The intake valve of a compressor is a light poppet in two pieces that trap an O-ring between them. This is the lower piece. Heights are from the poppet's foot.

- Upper piece: sleeve 54 mm across; M56 x 1.5 male thread with its relief from 34.5 to 41.8; above it a flat shoulder and the groove's root, 83 mm; upper lip of the groove at 44.5.
- O-ring 84 x 3, to be squeezed by a tenth and held at its outside.
- The valve closes upwards on a 45° seat, 82 to 94 mm across. Both pieces share one cone, 96 mm across at height 40.
- When open, the foot stands in a recess 97.5 mm across.
- At a stop 15 bar from below presses the valve shut with about 10 kN.
- A weak spring carries the poppet: this piece may weigh 180 g at most.
- Filtered air and oil mist. 3,000 a year.

The weight limit leads to aluminium and a thin shell. The skirt is 96 mm outside and 91 inside, a 2.5 mm wall, open at the bottom. It comes to about 160 g. In the recess it has 0.75 mm all round.

The roof, from 34.5 to 41.8, carries the M56 x 1.5 thread and meets the upper piece's shoulder. Back pressure pushes the roof against that shoulder, so the thread only has to clamp.

The roof's top is also the groove's floor. With the upper lip at 44.5 the groove is 2.7 mm high, which squeezes the 3 mm cord by a tenth. A rim 90 mm inside holds the cord's outside. The 45° cone cuts the rim off at 42.9, so the cord shows and meets the seat first.

It is hollowed from tube on the lathe. Recess, cone and thread are cut in one holding, so that the seal runs true. A shallow ring is scored round the skirt.

The model, in FreeCAD:

```python
"""Poppet skirt."""

import FreeCAD as App
import Part
from FreeCAD import Vector

LEAD_IN = 1
POPPET_D = 96
POPPET_SHOULDER = 40
POPPET_SCORE = (12, 1.5, 1)
POPPET_JOINT = 41.8
POPPET_RIM = 42.9
POPPET_GLAND = (83, 90, 2.7)
POPPET_THREAD = (56, 1.5)
POPPET_SKIRT_BORE = 91
POPPET_SKIRT_ROOF = 34.5


def turned(*points):
    """The body of a half section, given as (diameter, z)."""
    corners = [Vector(d / 2, 0, z) for d, z in points]
    section = Part.Face(Part.makePolygon(corners + corners[:1]))
    return section.revolve(Vector(0, 0, 0), Vector(0, 0, 1), 360)


def poppet_cone(z):
    """The diameter of the poppet's cone at a height."""
    return POPPET_D - 2 * (z - POPPET_SHOULDER)


score_z, score_w, score_deep = POPPET_SCORE
skirt = turned(
    (POPPET_SKIRT_BORE, 0),
    (POPPET_D - 2 * LEAD_IN, 0),
    (POPPET_D, LEAD_IN),
    (POPPET_D, score_z),
    (POPPET_D - 2 * score_deep, score_z),
    (POPPET_D - 2 * score_deep, score_z + score_w),
    (POPPET_D, score_z + score_w),
    (POPPET_D, POPPET_SHOULDER),
    (poppet_cone(POPPET_RIM), POPPET_RIM),
    (POPPET_GLAND[1], POPPET_RIM),
    (POPPET_GLAND[1], POPPET_JOINT),
    (POPPET_THREAD[0], POPPET_JOINT),
    (POPPET_THREAD[0], POPPET_SKIRT_ROOF),
    (POPPET_SKIRT_BORE, POPPET_SKIRT_ROOF),
)

result = skirt
Part.show(result)
```
